- Holds a soil sample box on a weighing bar aboard a rover. The box is lifted out by hand and must not wander while driving.
- Datum: the middle of the bar's top face; y runs along the bar.
- Bar: 80 long, 12.7 wide. Its free end has M4 threads at y = 20 and 35. The other end is fixed, and the bar between must bend freely.
- Box: base 42 × 84 with 5 mm corners, 96 high, centred over the datum. Finger ledges start 87 above its base.
- A second pan stands 48 mm beside this one. Neither may touch the other or the well's wall, 25 mm from the datum in x.
- The bar is rated for 3 kg. Loose soil and dust fall around it.
- Two a year.

A weighing pan must touch the bar at its free end and nothing else. This one stands on a foot as wide as the bar, from y = 14 to 40. The foot is 1.5 mm high, so the floor stays that far off the bending part.

The pan is printed in nylon powder, since the foot, floor and rim then come as one light piece. The floor is 4 mm thick, because the load sits over the datum while the screws are 20 and 35 mm away. Both screws are countersunk from above and leave the box a flat seat.

The rim is 22 mm deep and gives the box 0.4 mm of play on each side. That holds it while driving, yet leaves its finger ledges free. With 1.6 mm walls the pan is 46 mm wide, so 2 mm remains to the next pan and to the well.

CAD program (build123d, mm):

```python
"""Sample pan. z = 0 is the well's floor; the bar's top face, the brief's datum, lies at z = 13.5."""

import math
from dataclasses import dataclass, replace
from functools import cache
from build123d import *

CAP = "Cap screw"
SUNK = "Countersunk screw"
TAPPING = "Tapping screw"
DOWEL = "Dowel"
CLEARANCE = {2.5: 2.9, 2.9: 3.3, 3: 3.4, 3.5: 3.9, 4: 4.5, 5: 5.5, 6: 6.6}
SUNK_HEAD = 2.24  # ISO 10642: head over thread diameter
Z = Vector(0, 0, 1)
HERE = Location()
CUT = Mode.SUBTRACT
ON_BASE = (Align.CENTER, Align.CENTER, Align.MIN)


def facing(point, normal, x_dir=None):
    """A place whose z axis is the normal."""
    return Plane(origin=point, z_dir=normal, x_dir=x_dir).location


def outline(*corners, chamfered=False):
    """A face through corners (x, y) or (x, y, size); the size rounds or chamfers that corner."""
    if sum(a[0] * b[1] - a[1] * b[0] for a, b in zip(corners, corners[1:] + corners[:1])) < 0:
        corners = corners[::-1]
    points, turns, edges = [Vector(c[0], c[1]) for c in corners], [], []
    for k, (point, corner) in enumerate(zip(points, corners)):
        size = corner[2] if len(corner) > 2 else 0
        back, ahead = (points[k - 1] - point).normalized(), (points[(k + 1) % len(points)] - point).normalized()
        reach = size if chamfered or not size else size / math.tan(math.radians(back.get_angle(ahead)) / 2)
        turns.append((point + back * reach, point + ahead * reach, -back))
    for (start, end, heading), (following, _, _) in zip(turns, turns[1:] + turns[:1]):
        if (end - start).length > 1e-6:
            edges.append(Edge.make_line(start, end) if chamfered else Edge.make_tangent_arc(start, heading, end))
        if (following - end).length > 1e-6:
            edges.append(Edge.make_line(end, following))
    return Face(Wire(edges))


def barrel(d, z0, z1, *places, mode=Mode.ADD):
    """A cylinder along the z axis of each place."""
    with Locations(*(places or [HERE])), Locations((0, 0, z0)):
        Cylinder(d / 2, z1 - z0, align=ON_BASE, mode=mode)


def block(xs, ys, zs, r=0.0, at=HERE, mode=Mode.ADD):
    """A box between pairs of coordinates; r rounds its edges along z."""
    face = outline((xs[0], ys[0], r), (xs[1], ys[0], r), (xs[1], ys[1], r), (xs[0], ys[1], r))
    extrude(at * Pos(0, 0, min(zs)) * face, abs(zs[1] - zs[0]), mode=mode)


def span(width, middle=0.0):
    return middle - width / 2, middle + width / 2


@dataclass(frozen=True)
class Bolts:
    """Like screws or dowels: each place is the middle of a head's bearing face, with z pointing out of the work."""

    kind: str
    d: float
    length: float
    grip: float
    places: tuple
    tensile: bool = False

    @property
    def name(self):
        """The rover shakes, so every machine screw is coated with medium thread lock."""
        if self.kind in (TAPPING, DOWEL):
            return f"{self.kind} {self.d:g}x{self.length:g}"
        grade = (" 12.9" if self.kind == CAP else " 10.9") if self.tensile else ""
        return f"{self.kind} M{self.d:g}x{self.length:g}{grade}, thread lock"

    @property
    def high_tensile(self):
        """Plated alloy steel in place of stainless, for flanges that carry torque by friction."""
        return replace(self, tensile=True)

    def beyond(self, gap=0.0):
        """The places on the far side of the grip, with z pointing on along the screws."""
        return [place * Pos(0, 0, -self.grip - gap) * Rot(180, 0, 0) for place in self.places]

    def at(self, seat):
        return replace(self, places=tuple(seat * place for place in self.places))

    def seen_from(self, seat):
        return self.at(seat.inverse()).places


def bolts(kind, d, length, grip, out, points, both=False):
    """both: the same again on the other side, mirrored along out."""
    places = [facing(point, out) for point in points]
    if both:
        places += [facing(Vector(point) - out * 2 * out.dot(Vector(point)), -out) for point in points]
    return Bolts(kind, d, length, grip, tuple(places))


def clearance_holes(*patterns, seat=HERE, sunk=True):
    for b in patterns:
        barrel(CLEARANCE[b.d], -b.grip, 0.5, *b.seen_from(seat), mode=CUT)
        if b.kind == SUNK and sunk:
            head = SUNK_HEAD * b.d / 2 + 0.05
            with Locations(*b.seen_from(seat)):
                Cone(0, head, head, align=(Align.CENTER, Align.CENTER, Align.MAX), mode=CUT)


SAMPLE_BOX = (42, 84, 96)
SCALE_BAR, SCALE_LENGTH, SCALE_GAP, PAN = 12.7, 80, 0.8, 4  # a bar's free end comes down on the well's floor at 1.5 times its rating
SAMPLE_Z = SCALE_GAP + SCALE_BAR + 1.5 + PAN
PAN_BOLTS = bolts(SUNK, 4, 12, PAN + 1.5, Z, [(0, y, SAMPLE_Z) for y in (20, 35)])


@cache
def make_sample_pan():
    wide, long, _ = SAMPLE_BOX
    with BuildPart() as part:
        block(span(wide + 4), span(long + 4), (SAMPLE_Z - PAN, SAMPLE_Z + 22), r=7)
        block(span(wide + 0.8), span(long + 0.8), (SAMPLE_Z, SAMPLE_Z + 22), r=5.4, mode=CUT)
        block(span(SCALE_BAR), (14, SCALE_LENGTH / 2), (SCALE_GAP + SCALE_BAR, SAMPLE_Z - PAN))
        clearance_holes(PAN_BOLTS)
    return part.part


result = make_sample_pan()
```
